Each driven wheel of a reception robot hangs on a sprung swing arm under the chassis plate. This part guides the spring and limits how far the arm drops. Depths are below the plate's underside.

- Hang from the 4 mm plate by one M4 x 12 screw from above.
- Pass through an 11 mm hole in the arm, which lies between 21 and 31 mm deep, moves about 4 mm each way there and tilts up to 4.7 degrees.
- Run inside a coil spring of 14 mm inner diameter, through a washer of 8.4 mm bore that must slide.
- Hold two rubber stops of 7.7 mm bore by their own grip: a sleeve above the arm, and an 18 x 3 mm washer below it with its top 35.5 mm deep.
- Carry 65 N when the robot is lifted and the wheel hangs.
- End no deeper than 44 mm.
- 2,000 a year.

The bought parts fix the rod at 8 mm: the washer slides with 0.4 mm of play, and the rubber stops stretch by 0.3 and stay put. In the arm's 11 mm hole it has 1.5 mm all round, while the tilting arm shifts by less than 1.

The rubber's top must lie 35.5 mm deep and it is 3 mm thick, so the rod measures 38.5 mm from plate to head. The head is 20 mm across, wider than the rubber, and 3 mm thick. It ends 41.5 mm deep.

Strength hardly matters: round the thread 38 mm² carry 65 N, under 2 MPa. The tilted arm presses on the rubber's rim, up to 9 mm off the axis, and so bends the rod with up to 585 N mm. On a section modulus of 47 mm³ that adds 12 MPa, 14 MPa in all, which is still little for steel. Free-cutting steel is chosen for quick turning, and blackened.

The top end is tapped M4, 10 mm deep. The screw reaches 8 mm into it, two diameters. Rod and head are round and smooth, and would turn with this screw while it is tightened. So the head's underside has a screwdriver slot right across, 2 mm wide and 1.5 mm deep, and a screwdriver holds the guide from below. Over the slot 1.5 mm of the head remain. Even if the whole head were that thin, 65 N at 5 mm outside the rod would bend it with 325 N mm; on a width of 8 mm that is 108 MPa, well below the steel's yield point.

The part in CadQuery (millimetres):

```python
"""Spring guide. z = 0 is the upper face of its head, z points up, and the plate's underside lies at z = 38.5."""

import cadquery as cq

FIT = 0.3
BLIND_TAP = {4: (3.3, 10, 14), 5: (4.2, 14, 18)}  # by screw size: drill, depth of the thread and of the drill
GUIDE_D = 8
GUIDE_HEAD = (20, 3)
DRIVER_SLOT = (2, 1.5)  # width and depth; a screwdriver holds the guide by it while its screw is tightened
GUIDE_Z = 25.5
CHASSIS_Z = 64
GUIDE_L = CHASSIS_Z - GUIDE_Z


def turned(profile):
    """A round piece from its half section, as (diameter, z)."""
    return (
        cq.Workplane("XZ")
        .polyline([(d / 2, z) for d, z in profile])
        .close()
        .revolve(360, (0, 0), (0, 1))
    )


drill, thread, depth = BLIND_TAP[4]

guide = (
    turned([(0, -GUIDE_HEAD[1]), (GUIDE_HEAD[0], -GUIDE_HEAD[1]), (GUIDE_HEAD[0], 0), (GUIDE_D, 0), (GUIDE_D, GUIDE_L - FIT), (GUIDE_D - 2 * FIT, GUIDE_L), (0, GUIDE_L)])
    .faces(">Z")
    .workplane(origin=(0, 0, GUIDE_L))
    .cboreHole(drill, 4, thread, depth)
)

# right across the head's underside
slot = cq.Workplane("XY", origin=(0, 0, -GUIDE_HEAD[1])).box(2 * GUIDE_HEAD[0], DRIVER_SLOT[0], 2 * DRIVER_SLOT[1])

result = guide.cut(slot)
```
